The power switch of a small combat robot needs a holder that keeps it in place under a window in the lid while a fingernail pushes its lever. The holder drops from above into a pocket 18.0 mm long and 9.25 mm deep from front to back, closed behind by a motor that is fitted afterwards, with the lid's underside 10.6 mm above the pocket's floor; the window, 10 x 7.5 mm, is centred 6.2 mm behind the pocket's front wall and 0.3 mm outward of its middle. The bought slide switch is 12.7 x 6.6 x 6.4 mm, with three lugs at 4.7 mm pitch, 3 mm long underneath, already soldered to wires that leave toward the robot's middle, and 200 holders are wanted a year.

With its wires already on, the switch can't be threaded down through a closed pocket. The block is therefore open at the back: the switch slides in from there, its lugs pass along a slot, and the motor later closes the opening.

The switch stands on a ledge 4 mm above the pocket's floor, which brings its top 0.2 mm under the lid. The lid overlaps both ends of the switch beside the window and keeps it down. Below the ledge a channel 2.8 mm high leads the wires out toward the middle.

At 17.6 x 9.05 mm the block has 0.2 mm of play at each end and in front, and its lower edges are chamfered to find the pocket. It takes only finger force, so an ABS filament print does. Printed on its front face, the switch's pocket opens upward.

The model, in build123d:

```python
"""Switch block."""

from build123d import *

FIT = 0.2  # play of one printed piece in another, a side
LEAD_IN = 0.3
FLOOR = -1.2
DECK = 9.4  # underside of the lid
SWITCH_X = -78.7
MOTOR_W = 12
MOTOR_FIT = 0.15  # a side; the can is made up to 0.2 over size
BLOCK_L, BLOCK_X = 17.6, 78.4
BLOCK_FRONT, BLOCK_REAR = -15.2, -MOTOR_W / 2 - MOTOR_FIT
SWITCH = (12.7, 6.6, 6.4)
SWITCH_Y, SWITCH_TOP = BLOCK_REAR - 0.05 - SWITCH[1] / 2, DECK - FIT
LUG_PITCH = 4.7


def span(x0, x1, y0, y1, z0, z1):
    """A block between these faces."""
    return Solid.make_box(abs(x1 - x0), abs(y1 - y0), abs(z1 - z0), Plane((min(x0, x1), min(y0, y1), min(z0, z1))))


def block_blank(top):
    """Origin at the middle of the block's length, +x toward the robot's middle; the pocket's floor is at z = -1.2 and its front wall at y = -15.4."""
    with BuildPart() as block:
        add(span(-BLOCK_L / 2, BLOCK_L / 2, BLOCK_FRONT, BLOCK_REAR, FLOOR, top))
        chamfer(block.edges().group_by(Axis.Z)[0], LEAD_IN)
    return block.part


x, front = SWITCH_X + BLOCK_X, SWITCH_Y - SWITCH[1] / 2
with BuildPart() as block:
    add(block_blank(SWITCH_TOP))
    add(span(x - SWITCH[0] / 2 - FIT, x + SWITCH[0] / 2 + FIT, front - FIT, BLOCK_REAR, SWITCH_TOP - SWITCH[2], DECK), mode=Mode.SUBTRACT)
    add(span(x - LUG_PITCH - 1.2, BLOCK_L / 2, SWITCH_Y - 2.2, BLOCK_REAR, FLOOR, SWITCH_TOP - SWITCH[2] - 1.2), mode=Mode.SUBTRACT)  # way for the wires
    add(span(x - LUG_PITCH - 1, x + LUG_PITCH + 1, SWITCH_Y - 2.2, BLOCK_REAR, FLOOR, DECK), mode=Mode.SUBTRACT)  # and the lugs

result = block.part
```
